This part carries a 0.45 kg camera on the tilt motor of a drone's gimbal. Datum: the motor's rotor face, on its axis. The face has four M3 threads on a 25 mm circle, at 45° to the camera's base plane, and an 8 mm hole for leads.

The camera's base lies parallel to the axis, 28.5 mm from it. Seen from behind the camera, the motor is on its right. Its 1/4-20 thread is 99 mm out from the face; the body begins 44 mm out. Users shift the camera up to 9 mm either way along the axis to balance it.

A fixed 4 mm pin stands 26.5 mm from the axis, on the side opposite the base when the camera looks straight down. From there tilt runs 110° up toward level and beyond, and 25° the other way. Both ends need a stop about 3° further on. Landings reach 3 g. 50 a year.

A motor face and a camera base at right angles ask for one bent strip. I laser-cut it from 3 mm 5052-H32, which bends without cracking at a 3 mm inside radius.

The short leg bolts to the rotor. The long leg is 30 mm wide and 120 mm long, with its inner face 28.5 mm from the axis. At 3 g the camera weighs 13.2 N, about 96 mm from the bend: 1.27 N m over 30 × 3² / 6 = 45 mm³ is 28 MPa, far below yield.

The tripod slot is 26 × 6.6 mm, centred 99 mm out, and gives 9.7 mm of shift each way.

The stops cost nothing, since they are cut with the outline. The head is a 42 mm disc, which passes inside the pin, with two ears 6 mm wide reaching to 29 mm radius. Ear and pin touch when their centres are 11° apart. So the ears stand 39° and 124° from the pin, and meet it at 28° and 113°.

The part in FreeCAD (millimetres):

```python
"""Camera cradle."""

import math
import FreeCAD as App
import Part
from FreeCAD import Vector

M3_CLEAR = 3.4
MOTOR_PCD = 25
MOTOR_HOLES = [(MOTOR_PCD / 2 * math.cos(a), MOTOR_PCD / 2 * math.sin(a)) for a in map(math.radians, (45, 135, 225, 315))]
SHEET_T, BEND_R = 3, 3
GIMBAL_MOTOR_H = 20
HOLLOW_D = 8
TILT_MOTOR_Y = -80
TILT_RANGE = (-25, 110)
EAR_W, EAR_R, EAR_ANGLES = 6, 29, (180 + TILT_RANGE[0] - 14, 180 + TILT_RANGE[1] + 14)
CHEEK_R, CRADLE_W, CRADLE_END, CAMERA_BASE = 21, 30, 60, 28.5
CAMERA_Y = 39
CRADLE_L, CHEEK_Y = CAMERA_BASE + SHEET_T, TILT_MOTOR_Y + GIMBAL_MOTOR_H
TRIPOD_SLOT = (26, 6.6)


def round_bend(shape, x, z, radius):
    """Round the edge that runs along Y through (x, z)."""
    edges = [e for e in shape.Edges if (e.CenterOfMass - Vector(x, 0, z)).Length < 1e-5]
    return shape.makeFillet(radius, edges)


def angle_strip(foot, upright, width, head):
    """A bent strip: the foot lies on z = 0 from a head at the origin to x = foot, where the other leg rises. The head bolts to the motor's rotor."""
    points = [(0, 0), (foot, 0), (foot, upright), (foot - SHEET_T, upright), (foot - SHEET_T, SHEET_T), (0, SHEET_T), (0, 0)]
    profile = Part.makePolygon([Vector(x, -width / 2, z) for x, z in points])
    strip = Part.Face(profile).extrude(Vector(0, width, 0))
    strip = round_bend(strip, foot, 0, BEND_R + SHEET_T)
    strip = round_bend(strip, foot - SHEET_T, SHEET_T, BEND_R)
    strip = strip.fuse(head).removeSplitter()
    holes = [Part.makeCylinder(M3_CLEAR / 2, SHEET_T, Vector(x, y, 0)) for x, y in MOTOR_HOLES]
    holes.append(Part.makeCylinder(HOLLOW_D / 2, SHEET_T))
    return strip.cut(holes)


def cradle_head():
    disc = Part.makeCylinder(CHEEK_R, SHEET_T)
    ear = Part.makeBox(EAR_R, EAR_W, SHEET_T, Vector(0, -EAR_W / 2, 0))
    ear = ear.makeFillet(1, [e for e in ear.Edges if abs(e.CenterOfMass.z - SHEET_T / 2) < 1e-5])
    ears = [ear.rotated(Vector(0, 0, 0), Vector(0, 0, 1), angle) for angle in EAR_ANGLES]
    return disc.multiFuse(ears).removeSplitter()


def tripod_slot():
    length, width = TRIPOD_SLOT
    r = width / 2
    middle = CAMERA_Y - CHEEK_Y
    low, high = middle - length / 2 + r, middle + length / 2 - r
    x = CAMERA_BASE
    a, b = Vector(x, -r, high), Vector(x, r, high)
    c, d = Vector(x, r, low), Vector(x, -r, low)
    wire = Part.Wire([
        Part.Arc(a, Vector(x, 0, high + r), b).toShape(),
        Part.LineSegment(b, c).toShape(),
        Part.Arc(c, Vector(x, 0, low - r), d).toShape(),
        Part.LineSegment(d, a).toShape(),
    ])
    return Part.Face(wire).extrude(Vector(SHEET_T, 0, 0))


cradle = angle_strip(CRADLE_L, CRADLE_END - CHEEK_Y, CRADLE_W, cradle_head())
cradle = cradle.cut(tripod_slot()).removeSplitter()

result = cradle
Part.show(result)
```
